- Two of these guide a sliding shutter on the hinged cover of a component tape feeder, and stop it at the front of its travel.
- Cover: stainless sheet 0.6 mm thick, with a 2 mm hole countersunk to 2.6 at 90 degrees on its underside. Tape slides along that underside, so it must stay smooth.
- Shutter: hard stainless strip 0.5 thick, lying on the cover's upper face. Each stud stands in a slot 3 wide and 8.8 long, and the shutter needs 6 mm of travel.
- The shutter must slide freely, up to four strokes a second, and cannot be allowed to lift off.
- Load: a light return spring and sliding friction only.
- Open component pockets lie close by, so the stud must not rust and gets no grease.
- 6,000 a year, fitted once and never removed.

With only 0.6 mm of sheet to hold on to, an M2 thread would have only one and a half turns. The stud is riveted instead: a 2 mm shank whose tail fills the countersink and ends flush, so the tape does not catch on it.

The middle step does the guiding. Its diameter also sets the travel, since 8.8 less 2.8 leaves the 6 mm required. In the 3 mm slot it has 0.2 of side play. It is 0.65 tall for a 0.5 shutter, so riveting clamps the step against the cover and the shutter keeps 0.15 of freedom.

A head 4.5 across covers the slot by 0.75 on either side and keeps the shutter down. It is 0.6 thick with a bevelled edge.

The stud is turned from annealed stainless steel 304 bar, which needs no plating and is soft enough to set without cracking. The load is light, so mild steel S235 would be strong enough, but nickel plating would not keep rust away from it: the plating cracks where riveting spreads the tail from 2 to 2.6, and leaves bare steel beside the tape. Stainless steel can gall when it slides dry on stainless, but here only a light spring and friction press the two together, and the shutter's strip is much harder than the stud.

CAD program (OpenSCAD, mm):

```openscad
// Shutter stud, drawn as riveted. Stainless steel 304, annealed, not plated.
// It is turned with a straight tail, 2 across and 0.7 long; the extra 0.1 fills the countersink.

$fn = 96;

GUIDE_T = 0.6;
SHUTTER_T = 0.5;
STUD_D = 2;

sink = 0.3;                       // flare of the tail in the guide
shoulder_d = 2.8;
shoulder_top = SHUTTER_T + 0.15;
head_d = 4.5;
head_h = 0.6;
edge = 0.3;                       // chamfer of the head

top = shoulder_top + head_h;

rotate_extrude()
    polygon([
        [0, -GUIDE_T],
        // tail
        [STUD_D / 2 + sink, -GUIDE_T],
        [STUD_D / 2, -GUIDE_T + sink],
        [STUD_D / 2, 0],
        // shoulder
        [shoulder_d / 2, 0],
        [shoulder_d / 2, shoulder_top],
        // head
        [head_d / 2, shoulder_top],
        [head_d / 2, top - edge],
        [head_d / 2 - edge, top],
        [0, top]
    ]);
```
